A robot's forearm housing turns on this axle, which is fixed to the lower arm. Sixty a year. Distances run from the end that sits in the arm.

- Arm: a pocket 73.08 mm wide and 5 mm deep, with eight 11 mm holes on a 56 mm circle.
- Front seal 78 × 100 × 10, at 8–18 mm.
- Taper bearings 80 × 110 × 20 at 21–41 mm and 45 × 68 × 15 at 100–115 mm. They are preloaded toward each other.
- Fixed gearwheel: bore 50 mm, its 13 mm web starting at 49 mm, with eight M8 clearance holes and two 8 mm dowel holes on a 66 mm circle.
- Back seal 42 × 62 × 8, at 117–125 mm.
- Two push-in cable bushes for a 32 mm hole, 29.6 mm wide inside. One reaches in from the arm, at 0–7 mm; the other is pressed into the far end, at 106–126 mm.

The wheel passes up to 730 Nm to the arm. A cable bundle of 16 mm runs through the middle and twists as the joint moves; its plugs must pass too. Oil must not reach it.

Everything lies round one axis, so the axle is turned from quenched and tempered 42CrMo4. A 32 mm bore runs right through and takes the bushes. They leave 29.6 mm, 1.85 times the bundle's width, as room for twisting and for plugs.

A flange of 94 mm at 41–49 mm backs the front bearing on one side and the wheel on the other. Torque therefore goes straight from wheel to arm through the thick front part; the thin rear tube only has to hold the second bearing and run in its seal.

Eight M10 threads face the arm. With about 45 kN each and a friction of 0.15 they hold 54 kN, while 730 Nm at 28 mm radius asks for 26 kN. On the wheel's side are eight M8 threads and two dowels, whose holes are reamed through the hardened wheel so that they line up.

Each seal track is smaller than the bearing seat behind it, 78 against 80 mm and 42 against 45. A bearing cone thus slides over it without scratching. Seats and tracks are ground.

The model, in build123d:

```python
"""Elbow axle."""

import math
from collections import namedtuple
from dataclasses import dataclass
from build123d import *

EDGE_BREAK = 0.5
PRESS = 0.03
SLIP = 0.02
PITCH = {3: 0.5, 4: 0.7, 5: 0.8, 6: 1, 8: 1.25, 10: 1.5, 12: 1.75, 16: 2, 20: 2.5}
Motor = namedtuple("Motor", "size length flange spigot pcd screw shaft reach torque stage nose", defaults=[(1, 0), ()])
ELBOW_MOTOR = Motor(96, 190, 10, 80, 100, 6, 24, 28, 3.5, (8, 44), (48, 12))  # IEC 60072 flange 100
FLOAT = 2


@dataclass(frozen=True)
class Drive:
    """One size of drive. Places are measured along the axle, from its outer end."""

    name: str
    motor: Motor
    bore: float
    bearing: tuple  # outer taper roller bearing: bore, outside, width
    seal: tuple
    back_bearing: tuple
    back_seal: tuple
    needle: tuple
    bearing_at: float
    flange: tuple  # diameter, thickness
    stub: float  # the axle where it centres the wheel
    slow: tuple  # module, pinion teeth, wheel teeth, width
    fast: tuple
    web: float
    seat: tuple  # of the intermediate wheel, which is shrunk on: diameter, interference, length, hub
    key: tuple  # DIN 6885 A, in that seat: width, height, length, depth in the shaft
    shank: tuple  # motor pinion: shank diameter, length, cross pin and its distance from the shoulder
    end_bolts: tuple  # size, count, circle
    wheel_bolts: tuple
    wheel_pins: tuple  # dowel, count
    spring: tuple  # wire, outside, active coils, fitted and free length
    joint: float  # face between housing and cover
    back: float  # motor face
    rim: float
    hub: float = 0  # the cover's radius round the bearing
    buffer: tuple = ()  # end stops: distance from the axis, diameter, height, thread
    overhang: float = 0  # of the wheel's rim over the bearing
    seal_gap: float = 2
    shift: float = 0.2

    face = 8
    pilot = property(lambda d: d.seal[0] - 2 * seal_lead(d.seal[0]))
    wheel_at = property(lambda d: d.bearing_at + d.bearing[2] + d.flange[1])
    teeth_at = property(lambda d: d.wheel_at - d.overhang)
    recess = property(lambda d: d.teeth_at - FLOAT - 1)
    fast_at = property(lambda d: d.teeth_at + d.slow[3] + FLOAT + 1)
    hub_end = property(lambda d: d.fast_at + d.seat[2])
    floor = property(lambda d: d.hub_end + FLOAT + 1)
    shaft_end = property(lambda d: d.floor + d.needle[2])
    seal_end = property(lambda d: d.floor + d.back_bearing[2] + d.back_seal[2] + d.seal_gap)
    centres = property(lambda d: d.slow[0] * (d.slow[1] + d.slow[2]) / 2)
    fast_centres = property(lambda d: d.fast[0] * (d.fast[1] + d.fast[2]) / 2)
    room = property(lambda d: math.ceil(d.slow[0] * (d.slow[2] / 2 + 1 - d.shift) + 2))
    fast_room = property(lambda d: math.ceil(d.fast[0] * (d.fast[2] / 2 + 1 - d.shift) + 2))
    ratio = property(lambda d: d.slow[2] / d.slow[1] * d.fast[2] / d.fast[1] * d.motor.stage[0])


def seal_lead(track):
    """DIN 3760: so far under a seal's track, on the radius, begins the cone that opens its lip; the cone is twice as long."""
    return 2.5 if track >= 70 else 2 if track >= 40 else 1.5


DOWEL = (8, 20)
ELBOW = Drive("Elbow", ELBOW_MOTOR, bore=32, bearing=(80, 110, 20), seal=(78, 100, 10), back_bearing=(45, 68, 15), back_seal=(42, 62, 8), needle=(16, 22, 16),
              bearing_at=21, flange=(94, 8), stub=50, slow=(2, 19, 78, 30), fast=(1.25, 23, 81, 15), web=13, seat=(30, 0.045, 15, 0), key=(8, 7, 12, 4), shank=(16, 24, 4, 8),
              end_bolts=(10, 8, 56), wheel_bolts=(8, 8, 66), wheel_pins=(DOWEL, 2), spring=(1.6, 9.7, 7, 20, 25.8),
              joint=52, back=128, rim=17, hub=84, buffer=(97, 20, 15, 6))
PILOT = 5
WAYS = {"+X": Vector(1, 0, 0), "-X": Vector(-1, 0, 0), "+Y": Vector(0, 1, 0), "-Y": Vector(0, -1, 0), "+Z": Vector(0, 0, 1), "-Z": Vector(0, 0, -1)}


def level(axis, at):
    """The sketch plane across an axis; its own two axes are the other two, in the order x, y, z."""
    return {"X": Plane.YZ.offset(at), "Y": Plane.XZ.offset(-at), "Z": Plane.XY.offset(at)}[axis]


def polar(radius, angle, about=(0, 0)):
    return (about[0] + radius * math.cos(math.radians(angle)), about[1] + radius * math.sin(math.radians(angle)))


def ring(circle, count, start=0, about=(0, 0)):
    return [polar(circle / 2, start + 360 * k / count, about) for k in range(count)]


def shape(corners, radius=0):
    with BuildSketch() as outline:
        with BuildLine():
            Polyline(*corners, close=True)
        make_face()
        if radius:
            fillet(outline.vertices(), radius)
    return outline.face()


def revolved(profile, axis="Z", at=(0, 0)):
    """A profile (radius, place along the axis) turned about an axis."""
    with BuildPart() as body:
        revolve(Plane.XZ * (profile if isinstance(profile, Face) else shape(profile)), axis=Axis.Z)
    turn = {"X": Rot(0, 90, 0), "Y": Rot(-90, 0, 0), "Z": Rot(0, 0, 0)}[axis]
    return body.solid().moved(Pos(level(axis, 0).from_local_coords(at)) * turn)


def spin(*sizes, mode=Mode.ADD, **more):
    add(revolved(*sizes, **more), mode=mode)


Turned = namedtuple("Turned", "start outside inside tracks", defaults=[(), ()])


def contour(start, steps, side, tracks=()):
    """The line (radius, z) along turned steps, with each standing edge broken; side is 1 outside and -1 in a bore."""
    line = []
    for k, (d, end) in enumerate(steps):
        r, z = d / 2, steps[k - 1][1] if k else start
        drop, run = (seal_lead(d), 2 * seal_lead(d)) if d in tracks else (side * EDGE_BREAK, EDGE_BREAK)
        line += [(r - drop, z), (r, z + run)] if d and (k == 0 or side * (d - steps[k - 1][0]) > 1.5) else [(r, z)]
        line += [(r, end - run), (r - drop, end)] if d and (k == len(steps) - 1 or side * (d - steps[k + 1][0]) > 1.5) else [(r, end)]
    return list(dict.fromkeys(line))


def turn(piece):
    inside = piece.inside or [(0, piece.outside[-1][1])]
    spin(contour(piece.start, piece.outside, 1, piece.tracks) + contour(piece.start, inside, -1)[::-1])


Holes = namedtuple("Holes", "mouths out d depth kind")


def holes(way, at, spots, d, depth, kind="through"):
    return Holes([level(way[1], at).from_local_coords(spot) for spot in spots], WAYS[way], d, depth, kind)


def pilot(row):
    """Diameter and full depth of the drilled hole under a blind thread or reamed hole."""
    return (round((row.d - PITCH[row.d]) * 20) / 20, row.depth + 3 * PITCH[row.d]) if "tap" in row.kind else (row.d - 0.2, row.depth + 0.5)


def drill(table):
    cutters = []
    for row in table.values() if isinstance(table, dict) else table:
        profile = [(0, 0), (row.d / 2, 0), (row.d / 2, -row.depth), (0, -row.depth)]
        if row.kind in ("tap", "ream"):
            d, depth = pilot(row)
            profile[3:] = [(d / 2, -row.depth), (d / 2, -depth), (0, -depth - d / 2 * math.tan(math.radians(20 if row.kind == "tap" else 31)))]
        if row.kind == "seat":
            profile[1:2] = [(row.d / 2 + EDGE_BREAK, 0), (row.d / 2, -EDGE_BREAK)]
        cutter = revolved(profile)
        cutters += [cutter.moved(Plane(mouth, z_dir=row.out).location) for mouth in row.mouths]
    add(cutters, mode=Mode.SUBTRACT, clean=False)


def bolt_ring(bolts, between=False):
    return ring(bolts[2], bolts[1], 180 / bolts[1] * between)


def axle_steps(d):
    """Each seal track is smaller than the bearing seat behind it, so the cone passes over it clear."""
    front = [(d.pilot, PILOT + EDGE_BREAK), (d.seal[0], d.bearing_at - 2), (d.bearing[0] + PRESS, d.wheel_at - d.flange[1])]
    back = [(d.back_bearing[0] + PRESS, d.floor + d.back_bearing[2] + 1), (d.back_seal[0], d.seal_end + 1)]
    return Turned(0, [*front, (d.flange[0], d.wheel_at), (d.stub - SLIP, d.floor), *back], [(d.bore, d.seal_end + 1)], (d.seal[0], d.back_seal[0]))


def wheel_pin_spots(d):
    return ring(d.wheel_bolts[2], d.wheel_pins[1])


def axle_holes(d):
    dowel, length = d.wheel_pins[0]
    return [holes("-Z", 0, bolt_ring(d.end_bolts), d.end_bolts[0], 2 * d.end_bolts[0] + 2, "tap"),
            holes("+Z", d.wheel_at, bolt_ring(d.wheel_bolts, True), d.wheel_bolts[0], d.wheel_bolts[0] + 6, "tap"),
            holes("+Z", d.wheel_at, wheel_pin_spots(d), dowel, length / 2, "ream")]


d = ELBOW

with BuildPart() as part:
    turn(axle_steps(d))
    drill(axle_holes(d))

result = part.part
```
